On a drone, the motor leads drop from the wing through a pylon into a tubular boom. A small insert is needed where they enter, six a year.

Datum: the boom's axis and the middle of its slot; z up, in mm.
- Boom: aluminium tube, 20 outside and 18 inside, with a round-ended slot 38 long and 12 wide in its top.
- Pylon: it surrounds the boom, with a bore of 20.3 and a round-ended pocket 40 x 14 over the slot.
- The wing's skin lies over the pocket from z = 11.6 up, with an opening of 38 x 12 for the leads.
- The insert sets the boom's place along the pylon, and its turn to within 2°, until the two are bonded. It carries no flight load after that.
- It must keep the leads off the slot's cut edges, under constant vibration, and leave a way at least 30 x 8 for them.

One small piece can both locate the boom and guard the wires. Sintered nylon insulates, is kind to cable jackets, and forms the saddle under the shoulder without extra work.

The lower part is a round-ended plug for the tube's slot, 37.8 x 12.5. The upper part is 39.8 x 14.5 and goes into the pylon's pocket. Both are 0.5 wider than their openings, as sintered nylon can come out 0.3 off, and are filed until they just slide in, with at most 0.05 of play a side. The boom has another 0.15 all round in the pylon's bore. A turn takes up all three gaps, 0.05 + 0.05 + 0.15 = 0.25, at the slot's upper edge, 8 above the axis: 0.25 / 8, or 1.8° either way. A plug and upper part of 11.8 and 13.8, with 0.1 of play a side, would leave 0.35 even if they came out true, or about 2.5°, 0.5° more than allowed.

The step between the two is hollowed to the tube's curve, so the shoulder lies on the tube and the key can't drop in.

The plug reaches down to z = 6. Along the slot's sides the tube's inner edge lies at about z = 6.7, so the nylon covers the whole cut. The lower edges are rounded by 0.4. Once the key is filed, a wall of about 1.2 leaves a way of 35.4 x 9.4 for the leads. The top is at z = 11.5, just under the skin. There the way's edge stands 1.3 inside the skin's opening, and the leads would chafe on it if it were square, so it is rounded by 1.

The model, in build123d, with plug and upper part as wide as they are before filing:

```python
"""Boom key."""

from build123d import *

def rod(start, end, d):
    way = Vector(end) - Vector(start)
    return Solid.make_cylinder(d / 2, way.length, Plane(start, z_dir=way))


PLAY = 0.2  # round plugs and tabs
FILING = 0.5  # plug and upper part are so much wider than slot and pocket, and are filed to fit
LEAD_IN = 0.4  # rounding of the lower edges
TOP_ROUND = 1  # rounding of the way's upper edge
BOOM_D = 20
BUSH_WALL, KEY_STEP, KEY_Z = 1.2, 1, (6, 11.5)  # wall round the leads, width of the shoulder, heights of bottom and top
PORT_L = 38
PORT_W = 12

with BuildPart() as key:
    with BuildSketch(Plane.XY.offset(KEY_Z[0])):
        SlotOverall(PORT_L + 2 * KEY_STEP - PLAY, PORT_W + 2 * KEY_STEP + FILING, rotation=90)
    extrude(amount=KEY_Z[1] - KEY_Z[0])
    add(rod((0, -PORT_L, 0), (0, PORT_L, 0), BOOM_D + PLAY), mode=Mode.SUBTRACT)  # its shoulder lies on the tube
    with BuildSketch(Plane.XY.offset(KEY_Z[0])):
        SlotOverall(PORT_L - PLAY, PORT_W + FILING, rotation=90)
    extrude(amount=KEY_Z[1] - KEY_Z[0])
    with BuildSketch():
        SlotOverall(PORT_L - PLAY - 2 * BUSH_WALL, PORT_W - PLAY - 2 * BUSH_WALL, rotation=90)
    extrude(amount=BOOM_D, mode=Mode.SUBTRACT)
    fillet(key.faces().sort_by(Axis.Z)[0].edges(), LEAD_IN)
    fillet(key.faces().sort_by(Axis.Z)[-1].inner_wires()[0].edges(), TOP_ROUND)  # the leads come in over this edge

result = key.part
```
